The floor of a wall-hung air conditioner is a 1.5 mm steel sheet, 449 mm wide between its down-turned side flanges, and it needs stiffening from below where a 12 kg compressor stands on it. Two equal stiffeners run across the floor, 76 mm apart, and share the 120 N; the compressor's studs stand 38 mm to either side of each stiffener's centre line, and a screw point comes 9 mm down through the floor on the centre line of one. There is 20 mm of height under the sheet, the air is that of a factory room, and 4,000 pieces are needed a year.

A flat strip adds almost nothing here, so the rib is a hat section bent from 1.52 mm galvanised sheet. It is 30 mm wide inside and 17.5 mm deep overall, which stays within the 20 mm and leaves a 16 mm hollow for the screw point. Two 14 mm feet lie against the floor for spot welds. Over the feet it is 58 mm wide, so its edges stop 9 mm short of the stud centres.

The section has about 6,300 mm⁴. With 60 N in the middle of its 430 mm length it sags 0.08 mm; a flat strip of the same width and gauge would sag some 28 mm. The length leaves about 10 mm to each flange, clear of the bends. Laser cutting and four straight bends need no special die.

CAD program (FreeCAD, mm):

```python
"""Base rib."""

import FreeCAD as App
import Part
from FreeCAD import Vector

HEAVY = 1.52
BEND_R = 1.5
RIB_L = 430
RIB_W = 30
RIB_H = 16
RIB_FOOT = 14


def folded(points, t, radius=BEND_R):
    """Section of a bent sheet, square to X. The points run along one face, with the metal on their left."""
    ways = [(b - a).normalize() for a, b in zip(points, points[1:])]
    lefts = [Vector(0, -w.z, w.y) for w in ways]
    edges = []
    for face in (0, t):
        here = points[0] + lefts[0] * face
        for corner, a, b in zip(points[1:], lefts, lefts[1:]):
            to_centre = radius + t if a.cross(b).x > 0 else -radius
            centre, r = corner + (a + b) * (to_centre / (1 + a.dot(b))), face - to_centre
            start, middle, end = centre + a * r, centre + (a + b).normalize() * r, centre + b * r
            edges.append(Part.LineSegment(here, start).toShape())
            edges.append(Part.Arc(start, middle, end).toShape())
            here = end
        edges.append(Part.LineSegment(here, points[-1] + lefts[-1] * face).toShape())
    for k in (0, -1):
        edges.append(Part.LineSegment(points[k], points[k] + lefts[k] * t).toShape())
    return Part.Face(Part.Wire(Part.sortEdges(edges)[0]))


w, foot = RIB_W / 2, RIB_W / 2 + RIB_FOOT
profile = [(foot, 0), (w, 0), (w, -RIB_H), (-w, -RIB_H), (-w, 0), (-foot, 0)]
rib = folded([Vector(-RIB_L / 2, y, z) for y, z in profile], HEAVY).extrude(Vector(RIB_L, 0, 0))

result = rib
Part.show(result)
```
